Please close the underside of a control cabinet that must reach IP54 in a dusty welding hall.

The cabinet's shell is 430 mm wide outside, with 1.5 mm walls, and 200 deep from its back. At the front its side walls turn inward by 22 mm and then run forward to 216.5, forming a narrow rim on which the door's foam gasket presses. Your part has to continue that rim along the bottom.

All plugs go in from below, by hand: five panel sockets with 20 mm threads and four with 16 mm. The coupling nuts on the plugs are up to 27 mm across, and a gloved welder must be able to turn each one. The sockets' inner ends stand 14 mm into the cabinet. 200 a year.

The floor and its part of the rim are one sheet of 1.5 mm DC01, laser-cut and bent twice at the front: 22 mm up, then forward to 216.5 mm. The door's gasket therefore finds the same narrow edge here as at the sides.

The floor is 427 mm wide and fits between the shell's walls, where a continuous weld seals it. The rim part is only 386 mm wide, since the shell's own lips take up the corners. They reach only 19 mm in there, so a slot 3 mm wide and about 20 high stays open at each end, and the floor's edge stops 1.5 mm behind them. A bead of polyurethane sealant, pressed into both front corners from inside after welding, must close these gaps, or the cabinet misses IP54.

The nine holes stand in one row, 70 mm from the back and 42 mm apart. Between two 27 mm nuts that leaves 15 mm, too little for a gloved finger of some 25 mm. But the row is single, so thumb and finger grip each nut from front and back, and turn it by about 100 degrees at a time. The row still fits the width. Five holes are 20.5 mm and four 16.5, half a millimetre over the threads.

The part in OpenSCAD (millimetres):

```openscad
// Cabinet bottom.

$fn = 96;

CAB_W = 430;
CAB_D = 200;
SHEET = 1.5;
LIP = 22;
GUTTER = 16.5;
SOCKET_D = 20;
SOCKET_APART = 42;
SOCKET_Y = 70;
SOCKET_SIZES = [
    SOCKET_D,  // mains
    16,        // upright
    16,        // level
    20,        // tilt
    20,        // turn
    16,        // encoder
    16,        // home
    SOCKET_D,  // welder
    SOCKET_D,  // foot switch
];
LID_PLATE_W = CAB_W - 2 * SHEET;
LID_LIP_W = CAB_W - 2 * LIP;
eps = 0.01;


module bore(d, z0, z1, at = [0, 0]) {
    translate([at.x, at.y, z0 - eps])
        cylinder(d = d, h = z1 - z0 + 2 * eps);
}


function arc(centre, r, from, to, steps = $fn / 4) =
    [for (i = [0:steps])
        let (a = from + (to - from) * i / steps)
        centre + r * [cos(a), sin(a)]];


// The section of the rim: a sheet with two square bends, each of inside radius SHEET.
module folded() {
    low = [CAB_D - 2 * SHEET, 2 * SHEET];
    high = [CAB_D + SHEET, LIP - 2 * SHEET];
    polygon(concat(
        [[CAB_D - 20, 0]],
        arc(low, 2 * SHEET, -90, 0),
        arc(high, SHEET, 180, 90),
        [[CAB_D + GUTTER, LIP - SHEET], [CAB_D + GUTTER, LIP]],
        arc(high, 2 * SHEET, 90, 180),
        arc(low, SHEET, 0, -90),
        [[CAB_D - 20, SHEET]]
    ));
}


// The floor, with its two back corners rounded.
module floor_outline() {
    hull() {
        for (side = [-1, 1])
            translate([side * (LID_PLATE_W / 2 - SHEET), 2 * SHEET])
                circle(r = SHEET);
        translate([-LID_PLATE_W / 2, 2 * SHEET])
            square([LID_PLATE_W, CAB_D - 4 * SHEET]);
    }
}


// The floor and its rim: z = 0 is the underside, and y runs from the cabinet's back to the door.
module lid_plate() {
    linear_extrude(height = SHEET)
        floor_outline();
    rotate([90, 0, 90])
        linear_extrude(height = LID_LIP_W, center = true)
            folded();
}


difference() {
    lid_plate();
    for (k = [0:len(SOCKET_SIZES) - 1])
        bore(SOCKET_SIZES[k] + 0.5, 0, SHEET, [SOCKET_APART * (4 - k), SOCKET_Y]);
}
```
